Both legs of a radio-controlled skydiver swing on one shaft across the hips. I need that shaft, 50 a year.

Measure from the figure's middle plane; both sides are alike. The torso carries the shaft in aluminium bores of 5.1 mm, from 48.7 to 56.5 mm out. The torso's outer face is at 56.5 mm. Each thigh turns on two plain plastic bushes for a 5 mm shaft, held by the thigh at 2.6 and 43 mm.

In the worst landing, on the knees with the legs against their stops, each thigh presses down with about 40 N at the inner place and 180 N at the outer one. The legs otherwise swing freely through 120°.

The shaft must not wander sideways, but an owner should be able to take it out to change a leg. A suit covers the hips, so stay within 62 mm of the middle. Expect damp grass and no oil.

The 180 and 40 N at each thigh make 220 N at each torso bore. Between the legs the bending moment is 220 × 52.6 - 180 × 43 - 40 × 2.6, or about 3.7 N m. A solid 5 mm shaft has a section modulus of 12.3 mm³, so it sees 300 MPa. Annealed stainless would bend; I specify bright cold-drawn 303 bar, and that landing still has to be tested.

The bar's drawn surface is smooth enough for plastic bushes, so only the ends are turned. Each has a groove 0.8 mm wide and 4 mm in diameter for a 0.7 mm snap clip. The groove starts 0.15 mm outside the torso's face, which leaves the clips a little play. They sit where the bending has died out, so the thinner section costs no strength. Pull one clip, and the shaft slides out.

The length is 118 mm. That leaves 1.55 mm of metal outside each groove and ends 59 mm from the middle, under the suit. Chamfers of 0.5 mm help the shaft through six bores in a row.

The part in build123d (millimetres):

```python
"""Hip axle."""

from build123d import *

SIDES = (1, -1)  # the shaft lies along z; the figure's left is +z
TORSO_W = 113
EDGE = 0.3
AXLE_D = 5
AXLE_L = 118
AXLE_CHAMFER = 0.5
HIP_PLAY = 0.2
CLIP_GROOVE, GROOVE_W, CLIP_T, CLIP_X = 4, 0.8, 0.7, TORSO_W / 2 + HIP_PLAY  # DIN 6799


def break_rims(part, size=EDGE):
    """Chamfers the circular edges at both ends of a turned piece."""
    levels = part.edges().filter_by(GeomType.CIRCLE).group_by(Axis.Z)
    chamfer(levels[0] + levels[-1], size)


with BuildPart() as axle:
    Cylinder(AXLE_D / 2, AXLE_L)
    break_rims(axle, AXLE_CHAMFER)
    with Locations(*[(0, 0, k * (CLIP_X + CLIP_T / 2)) for k in SIDES]):
        Cylinder(AXLE_D, GROOVE_W, mode=Mode.SUBTRACT)
        Cylinder(CLIP_GROOVE / 2, GROOVE_W)

result = axle.part
```
